The rover carries two 50 W halogen lamps at its bow; 40 bodies a year. The body holds bulb and glass, keeps out 0.3 MPa of seawater and sheds the heat.

Datum is the face on which a flat PTFE ring, 35 x 45 x 2 mm, carries the glass globe. The globe has a 35 mm bore that opens to 37 mm over its first 2.7 mm, a 45.8 mm rim, and 59.5 mm of depth inside. It seals on its bore. The ceramic holder has a 30 mm flange with two M3 screws 23 mm apart; holder and bulb stand 42 mm high.

A collar of 46.2 mm bore slides over the body to retain the globe. One M6 bolt passes the collar radially, 15 mm behind the datum, and carries the lamp. Its axis is 97 mm from the rover's middle. Within that length the lead must leave backwards by an M10 x 1 penetrator, 17 mm long, and bend away. The bulb's wires need slack for changing the holder.

Round glass, round collar and a lead on the axis ask for a turned body. I use 6061, which carries the bulb's heat to the water, and anodise it black.

Ahead of the datum a 34.7 mm spigot, 12 mm long, enters the globe. Its O-ring groove starts 5.5 mm ahead, past the globe's lead-in. The holder is screwed to the spigot's end, which leaves the bulb about 7.5 mm short of the glass.

Behind the datum the body is 46 mm across for 26 mm, to guide the collar. The M6 thread there is 12 mm deep and blind. Its drill point stops 1.5 mm short of the wires' bore, so the jig's depth must be kept.

Further back the body steps down to 36 and 32 mm and ends in a cone, 70 mm behind the datum. That leaves 42 mm to the rover's middle for penetrator and bend. A 12 mm bore runs from the front to the tail's M10 x 1 port and holds two turns of slack wire.

CAD program (FreeCAD, mm):

```python
"""Lamp body. z runs along its axis towards the globe; the datum, on which the PTFE ring lies, is the face at z = 26."""

import math

import FreeCAD as App
import Part
from FreeCAD import Vector

O = Vector(0, 0, 0)
X = Vector(1, 0, 0)
Z = Vector(0, 0, 1)
EDGE = 0.5  # lead-in on turned edges
PITCH = {2.5: 0.45, 3: 0.5, 4: 0.7, 5: 0.8, 6: 1, 8: 1.25, 10: 1, 12: 1, 16: 1.5}
GLAND = {2.62: (2.05, 3.6), 1.5: (1.2, 2)}  # O-ring cord: depth and width of its groove
PORT = 10  # M10 x 1 port of a penetrator, connector or plug


def plain(at, along, d, depth):
    return at, along, d, depth, d, 0


def tapped(at, along, size, thread):
    """A thread of that depth, drilled two pitches deeper."""
    return at, along, round(size - PITCH[size], 2 if size < 3 else 1), thread + 2 * PITCH[size], size, thread


def polar(r, angle, z=0):
    return Vector(r * math.cos(math.radians(angle)), r * math.sin(math.radians(angle)), z)


def spaced(count, first=0):
    return [first + k * 360 / count for k in range(count)]


def gland(z, bore, cord=2.62):
    """The groove on a spigot or rod for an O-ring that seals in that bore."""
    depth, width = GLAND[cord]
    return z, width, round(bore - 2 * depth, 2)


def stepped(start, *steps, edge=EDGE):
    """A turned contour as (diameter, z) points, with its outer edges broken.
    A step (d, z) runs straight to z; a step (d, z, d_end) is a cone."""
    points, z = [], start
    for k, (d, end, *cone) in enumerate(steps):
        last = cone[0] if cone else d
        lower = k == 0 or d - (steps[k - 1][2:] or steps[k - 1])[0] > 2 * edge
        upper = k == len(steps) - 1 or last - steps[k + 1][0] > 2 * edge
        points += [(d - 2 * edge, z), (d, z + edge)] if lower and not cone else [(d, z)]
        points += [(last, end - edge), (last - 2 * edge, end)] if upper and not cone else [(last, end)]
        z = end
    return points


def half_section(contour):
    """The face between a contour and the axis, to be revolved."""
    points = [Vector(0, 0, contour[0][1]), *[Vector(d / 2, 0, z) for d, z in contour], Vector(0, 0, contour[-1][1])]
    return Part.Face(Part.makePolygon(points + points[:1]))


def groove_rings(grooves, mouth):
    """Grooves that open towards the diameter mouth."""
    rings = []
    for z, width, root in grooves:
        outer = Part.makeCylinder(mouth / 2, width, Vector(0, 0, z))
        rings.append(outer.cut(Part.makeCylinder(root / 2, width, Vector(0, 0, z))))
    return rings


def drilled(holes):
    """What drills and taps take out."""
    cutters = []
    for at, along, d, depth, wide, thread in holes:
        point = d / 2 / math.tan(math.radians(59))
        shank = [(wide, thread), (d, thread)] if thread else []
        contour = [(0, -1), (wide, -1), *shank, (d, depth), (0, depth + point), (0, -1)]
        section = Part.Face(Part.makePolygon([Vector(w / 2, 0, z) for w, z in contour]))
        cutter = section.revolve(O, Z, 360)
        cutter.Placement = App.Placement(at, App.Rotation(Z, along))
        cutters.append(cutter)
    return cutters


LAMP_TAIL = -44
LAMP_D = 46
LAMP_SEAT = 26
LAMP_END = 38
LAMP_BOLT_AT = 11
GLOBE_BORE = 35
LAMP_OUT = stepped(LAMP_TAIL, (19, -35, 26), (32, -10), (36, 0), (LAMP_D, LAMP_SEAT), (GLOBE_BORE - 0.3, LAMP_END))
LAMP_GLANDS = [gland(31.5, GLOBE_BORE)]
LAMP_PORT = tapped(Vector(0, 0, LAMP_TAIL), Z, PORT, 14)
LAMP_WAY = plain(Vector(0, 0, LAMP_END), -Z, 12, LAMP_END - LAMP_TAIL - 12)  # room for the slack of the bulb's wires
HOLDER_TAPS = [tapped(polar(11.5, a, LAMP_END), -Z, 3, 6.5) for a in spaced(2, 90)]
LAMP_TAP = tapped(Vector(LAMP_D / 2, 0, LAMP_BOLT_AT), -X, 6, 12)

body = half_section(LAMP_OUT).revolve(O, Z, 360)
for cutter in groove_rings(LAMP_GLANDS, GLOBE_BORE + 1) + drilled([LAMP_WAY, LAMP_PORT, LAMP_TAP, *HOLDER_TAPS]):
    body = body.cut(cutter)

result = body.removeSplitter()
Part.show(result)
```
